- Palm-side handle of bypass pruning shears; it also backs the fixed hook. 50,000 a year.
- Datum: pivot axis; z = 0 is the blades' sliding plane, +z the nut's side, +y toward the tips.
- Counter blade, 3 mm thick, lies on z = 0 to 3. Its 3 mm rivets: (−21.8, 25.6), (−26.8, 46.6), (6.7, 6.7), (−6.7, −6.7).
- Pivot bolt: 6.2 mm square neck up to z = 6, which must not turn in this handle.
- Lock plate lies on z = 7.2; its M4 screw at (17.3, −12.1) reaches down to z = 0.8.
- Return spring bears at (25.2, −33.7), pointing 184.4°; its end turn is 4.4 mm inside.
- Shutting turns this handle 32.5° clockwise, onto a stop on the 261.5° ray, 19 to 28 mm out. Opening turns it 10° back, onto a blade heel on the −12° ray, 16.5 to 22 mm out.
- The other hub, 15 mm in radius, turns below. The other handle's wall stands round this hub, 16.8 mm from the pivot.
- 300 N squeeze, 125 mm out; wet, sappy work. A 1.5 mm grip covering follows.

A squeeze of 300 N × 125 mm puts 37.5 N m through a hub only about 4 mm thick, since the counter blade and the other hub lie under it. I forge the handle in 6061 and bring it to T6, which yields at 240 MPa. The estimate at the foot of the milled wall is 231 MPa, still to be tested.

That wall stands 17 mm from the pivot, clear of the 15 mm hub, and its foot has a 3 mm radius. A forged 3 mm fillet eases the crotch between hub and neck.

The neck and grip lie on both sides of the parting plane, and the spring's tapered peg lies in it, so one flat parting with 3° of draft serves. The pads under the lock plate carry stock and are milled to z = 7.2.

Both stop faces are milled, because they set the stroke. The 6.3 mm square is broached to key the bolt. The rivet holes are countersunk in front, so that no tail stands proud.

The part in FreeCAD (millimetres):

```python
"""Hook handle."""

from math import asin, atan2, cos, degrees, hypot, radians, sin, tan
import FreeCAD as App
import Part
from FreeCAD import Vector


def polar(radius, angle):
    return radius * cos(radians(angle)), radius * sin(radians(angle))


SHUT, WIDE = 32.5, 10  # the hook covers the blade's edge from 30 to SHUT
STEEL = 3  # blade and counter blade
FRONT = 7.2
HOOK_FACE = 7
DRAFT, SKIM = 3, 1.1  # SKIM: stock on the pads
JAW_EDGE, NECK_EDGE = 1.5, 2.5
HUB = (0, -0.8, 15.2)
HOOK_TIP, HOOK_BACK = (-17.3, 69.4, 2), [(16, 38, 47), (-35.2, -6.8, -20.3)]
CROTCH = (5.8, -18.6, -3)  # a forged fillet between hub and neck
HOOK = [HUB, CROTCH, (13, -16.8, 3.5), (17, -2.5, 3.5), (0.3, 0.6, 15.2), (-1, 30.5, -14.3), (32.5, 48.5, -51.9),
        HOOK_TIP, *HOOK_BACK]
HOOK_NECK = [(10, -8, 3), (11.7, -17.8, 3), (14.8, -24.8, 3), (22.5, -29.6, -3.5), (30.2, -28.3, 3), (34.6, -16, 3), (11, 3.7, 4)]
HOOK_WALL = (255, 325)
FOOT_R = 3.048  # the cutter's corner rounds the foot of the seat's wall
NUT_PAD, SEGMENT_PAD = (0, 0, 12.3), (18, -12.5, 6.4)  # under the lock plate
BUTT_ANGLE, BUTT_SPAN, BUTT_MILL = 261.5, (19.2, 33), 6.35  # the blade handle's face lies on this ray, the hook handle's SHUT further on
BUTT_RIB, BUTT_RIB_H = [(23, 3 - SKIM, 3), (27, 3 - SKIM, 3)], 4  # forged on the hook handle's shoulder, along its ray
HEEL_ANGLE = -12
HEEL_TO = 22
HEEL_ROOM, SEAT_MILL = 0.3, 15.875  # over the heel, and the cutter that clears it
HOOK_RUNGS = [(30.3, -7.6, 22, -18, 8.3, 8.3, 6), (35.3, -11.3, 24, -21.5, 8.3, 8.3, 6), (40.2, -14.3, 25.1, -25, 8.3, 8.3, 6),
              (43.7, -18.7, 25.5, -28.5, 8.3, 8.3, 6), (42.5, -25.5, 25.5, -32.5, 8.3, 8.3, 6), (40.9, -33, 25.6, -37.5, 8.3, 8.3, 6),
              (41.2, -41, 26.6, -44, 8.2, 8.2, 4.5), (43.4, -48, 28.6, -52, 8.1, 8.1, 3.4), (48.3, -58, 32.8, -62, 7.9, 7.9, 2.8),
              (53.6, -70, 37.8, -74, 7.7, 7.7, 2.8), (58, -82, 41.9, -86, 7.5, 7.5, 2.8), (61.5, -94, 45.3, -98, 7.3, 7.3, 2.8),
              (64.3, -107, 47.8, -110, 7, 7, 2.8), (66.1, -119, 49.4, -121, 6.8, 6.8, 2.8), (67.3, -128, 50.4, -129, 6.6, 6.6, 2.8),
              (68, -134, 51.2, -134.5, 6.4, 6.4, 2.8), (68.3, -138.2, 52.2, -138.4, 6.3, 6.3, 2.8)]
GRIP_END = 5  # length of the domed ends
COAT = 1.5  # a short hard sleeve guards the edge of a soft skin; both are moulded on instead of dipped
HOOK_END = (60.3, -143.3)
STEADY_D, STEADY_L = 2.5, 5.5  # hole in each grip's end, where a pin steadies the handle in the skin's mould
SPINE = 17
HUB_RIVETS = [polar(9.5, 45), polar(9.5, 225)]  # under the lock plate
RIVETS = [(-21.8, 25.6), (-26.8, 46.6), *HUB_RIVETS]
RIVET_TAIL = 4.5  # set flush in the hook
RIVET_D = 3
SQUARE_R = 1
SQUARE_HOLE = 6.3
SEGMENT_R = 21.1
SEGMENT_ANGLE = -35
SEGMENT_AT = polar(SEGMENT_R, SEGMENT_ANGLE)
SCREW_M = 4
SCREW_PITCH = 0.7
TAP_DEPTH = 9
DRILL_DEPTH = 11
RELIEF_D, RELIEF_L = 4.1, 1  # starts the thread below the milled face
SPRING_FROM, SPRING_ANGLE, SPRING_L = (-16.3, -36.9), 4.4, 41.6
SPRING_TO = tuple(p + q for p, q in zip(SPRING_FROM, polar(SPRING_L, SPRING_ANGLE)))
PEG_SEAT_D, PEG_D, PEG_TIP_D, PEG_L = 6, 3.8, 2.4, 4

ORIGIN, Y_AXIS, Z_AXIS = Vector(0, 0, 0), Vector(0, 1, 0), Vector(0, 0, 1)


def belt(circles):
    """A taut belt round the circles."""
    runs = []
    for (x0, y0, r0), (x1, y1, r1) in zip(circles, circles[1:] + circles[:1]):
        dx, dy = x1 - x0, y1 - y0
        heading = degrees(atan2(dy, dx) + asin((r0 - r1) / hypot(dx, dy)))
        way = Vector(*polar(1, heading), 0)
        out = Vector(*polar(1, heading - 90), 0)
        runs.append((Vector(x0, y0, 0) + out * r0, Vector(x1, y1, 0) + out * r1, way))
    edges = []
    for (a, b, way), (c, _, onward), (x, y, r) in zip(runs, runs[1:] + runs[:1], circles[1:] + circles[:1]):
        middle = Vector(x, y, 0) + (way - onward).normalize() * abs(r)
        edges += [Part.LineSegment(a, b).toShape(), Part.Arc(b, middle, c).toShape()]
    return Part.Wire(edges)


def mound(circles, height, edge, draft=DRAFT):
    """A drafted body with a rounded rim that stands on z = 0, or hangs from it."""
    rise = abs(height)
    inset = rise * tan(radians(draft))
    foot = belt(circles)
    rim = belt([(x, y, r - inset) for x, y, r in circles]).translated(Vector(0, 0, rise))
    faces = [Part.Face(foot), Part.Face(rim)]
    for low, high in zip(foot.Edges, rim.Edges):
        start, end = low.valueAt(low.FirstParameter), low.valueAt(low.LastParameter)
        side = Part.makeLine(start, high.valueAt(high.FirstParameter))
        if isinstance(low.Curve, Part.Circle):
            turn = degrees(low.LastParameter - low.FirstParameter)
            faces.append(side.revolve(low.Curve.Center, low.Curve.Axis, turn))
        else:
            faces.append(side.extrude(end - start))
    shell = Part.Shell(faces)
    if shell.Volume < 0:  # its faces look inward
        shell.reverse()
    body = Part.Solid(shell)
    body = body.makeFillet(edge, [e for e in body.Edges if e.BoundBox.ZMin > rise - 0.01])
    return body if height > 0 else body.mirror(ORIGIN, Z_AXIS)


def pad(x, y, radius, face, top):
    """A forged pad that rises from a face to its milled top and the stock on that."""
    height = top - face + SKIM
    return Part.makeCone(radius, radius - height * tan(radians(7)), height, Vector(x, y, face))


def turned(profile):
    """A body of revolution about z from corners (r, z)."""
    corners = [Vector(r, 0, z) for r, z in profile]
    return Part.Face(Part.makePolygon(corners + corners[:1])).revolve(ORIGIN, Z_AXIS, 360)


def drilled(diameter, depth, point=118):
    """A blind hole, down from z = 0."""
    r = diameter / 2
    return turned([(0, 2), (r, 2), (r, -depth), (0, -depth - r / tan(radians(point / 2)))])


def pointing(piece, at, angle):
    """Lays a piece's z axis in the parting plane."""
    return (
        piece.rotated(ORIGIN, Y_AXIS, 90)
        .rotated(ORIGIN, Z_AXIS, angle)
        .translated(Vector(*at, 0))
    )


def crown(middle, half, height, fullness):
    """Half a grip section: a superellipse that leans in from the parting."""
    points = []
    for angle in range(0, 181, 15):
        u, v = polar(1, angle)
        r = (abs(u) ** fullness + abs(v) ** fullness) ** (-1 / fullness)
        lean = 1 - 0.06 * r * v * abs(height) / half.Length
        points.append(middle + half * (r * u * lean) + Vector(0, 0, height * r * v))
    curve = Part.BSplineCurve()
    curve.interpolate(Points=points, Parameters=[float(k) for k in range(len(points))])
    return curve.toShape()


def refined(rungs):
    """Puts a rung between each two, on a smooth curve."""
    padded = [[2 * p - q for p, q in zip(*rungs[:2])], *rungs, [2 * q - p for p, q in zip(*rungs[-2:])]]
    between = [[(9 * (q + r) - p - s) / 16 for p, q, r, s in zip(*padded[k:k + 4])] for k in range(len(rungs) - 1)]
    return [rung for pair in zip(rungs, between) for rung in pair] + rungs[-1:]


def grip(rungs, depth=0):
    """The grip's body, or what lies depth under its surface."""
    rungs, rows = refined(rungs), []
    for k, (*ends, front, back, fullness) in enumerate(rungs):
        before, after = rungs[max(k - 1, 0)], rungs[min(k + 1, len(rungs) - 1)]
        a, b = Vector(*ends[:2], 0), Vector(*ends[2:], 0)
        normals = [(Vector(*after[i:i + 2], 0) - Vector(*before[i:i + 2], 0)).normalize().cross(Z_AXIS)
                   for i in (0, 2)]
        inward = depth if normals[0].dot(b - a) > 0 else -depth
        a, b = a + normals[0] * inward, b - normals[1] * inward
        rows.append(((a + b) * 0.5, (b - a) * 0.5, front - depth, back - depth, fullness))
    middle, half, front, back, fullness = rows[-1]
    onward = (middle - rows[-2][0]).normalize() * (GRIP_END - depth)
    for size, reach in [polar(1, angle) for angle in (15, 30, 45, 60, 73, 84)]:
        rows.append((middle + onward * reach, half * size, front * size, back * size, fullness))
    sections = [Part.Wire([crown(m, h, f, n), crown(m, h * -1, -b, n)]) for m, h, f, b, n in rows]
    return Part.makeLoft(sections, True, False, False, 8)


def steady_hole(end):
    return pointing(drilled(STEADY_D, STEADY_L), end, -90)


def spring_peg():
    """A seat for the spring's end turn, and a tapered peg on which it rocks."""
    seat, foot = PEG_SEAT_D / 2, PEG_D / 2
    return turned([(0, -5), (seat + 0.5, -5), (seat, -0.1), (foot, 0.02), (PEG_TIP_D / 2, PEG_L - 0.5), (0, PEG_L)])


def screw_hole():
    """M4, blind, down from z = 0."""
    relief, major, core = RELIEF_D / 2, SCREW_M / 2, (SCREW_M - SCREW_PITCH) / 2
    return turned([(0, 1), (relief, 1), (relief, -RELIEF_L), (major, -RELIEF_L), (major, -TAP_DEPTH), (core, -TAP_DEPTH),
                   (core, -DRILL_DEPTH), (0, -DRILL_DEPTH - 0.6)])


def rivet_hole():
    """Countersunk, right through, down from z = 0."""
    r, sink = RIVET_D / 2, RIVET_TAIL / 2 + FRONT - HOOK_FACE
    return turned([(0, 0), (sink, 0), (r, r - sink), (r, -2 * FRONT), (0, -2 * FRONT)])


def seat_room(radius, arc, height, reach=120):
    """What the cutter takes off inside a wall round the pivot, above a seat at z = 0 or below it."""
    corners = [(0, 0), polar(reach, arc[1] + 90), polar(reach, arc[0] - 90)]
    return mound([(*at, radius) for at in corners], -height, FOOT_R, draft=0).translated(Vector(0, 0, height))


def butt_face(angle, side):
    """What the cutter takes off on one side of a ray from the pivot."""
    r = BUTT_MILL / 2
    slot = Part.Face(belt([(x, side * r, r) for x in BUTT_SPAN]))
    return (
        slot.extrude(Vector(0, 0, 2 * FRONT))
        .translated(Vector(0, 0, -FRONT))
        .rotated(ORIGIN, Z_AXIS, angle)
    )


def hook_forging():
    rib = mound(BUTT_RIB, BUTT_RIB_H, JAW_EDGE).rotated(ORIGIN, Z_AXIS, BUTT_ANGLE + SHUT)
    forging = mound(HOOK_NECK, HOOK_FACE, NECK_EDGE).fuse(rib)
    forging = forging.fuse(forging.mirror(ORIGIN, Z_AXIS))
    forging = forging.fuse(mound(HOOK, HOOK_FACE, JAW_EDGE))
    for x, y, r in (NUT_PAD, SEGMENT_PAD):
        forging = forging.fuse(pad(x, y, r, HOOK_FACE, FRONT))
    return (
        forging
        .fuse(grip(HOOK_RUNGS, COAT))
        .fuse(pointing(spring_peg(), SPRING_TO, SPRING_ANGLE + 180))
    )


def make_hook_handle():
    skim = Part.makeBox(100, 100, 10, Vector(-50, -50, FRONT))
    r = SEAT_MILL / 2
    heel = (
        Part.Face(belt([(0, r, r), (HEEL_TO, r, r)]))
        .extrude(Vector(0, 0, -15))
        .translated(Vector(0, 0, HEEL_ROOM))
        .rotated(ORIGIN, Z_AXIS, HEEL_ANGLE - WIDE)
    )
    c = SQUARE_HOLE / 2 - SQUARE_R
    corners = [(-c, -c, SQUARE_R), (c, -c, SQUARE_R), (c, c, SQUARE_R), (-c, c, SQUARE_R)]
    square = Part.Face(belt(corners)).extrude(Vector(0, 0, FRONT))
    handle = (
        hook_forging()
        .cut(skim)
        .cut(seat_room(SPINE, HOOK_WALL, -15).translated(Vector(0, 0, STEEL)))  # seat of the counter blade
        .cut(heel)  # its straight wall stops the blade's heel
        .cut(butt_face(BUTT_ANGLE + SHUT, -1))
        .cut(square)
    )
    for at in RIVETS:
        handle = handle.cut(rivet_hole().translated(Vector(*at, FRONT)))
    return (
        handle
        .cut(screw_hole().translated(Vector(*SEGMENT_AT, FRONT)))
        .cut(steady_hole(HOOK_END))
        .removeSplitter()
    )


result = make_hook_handle()
Part.show(result)
```
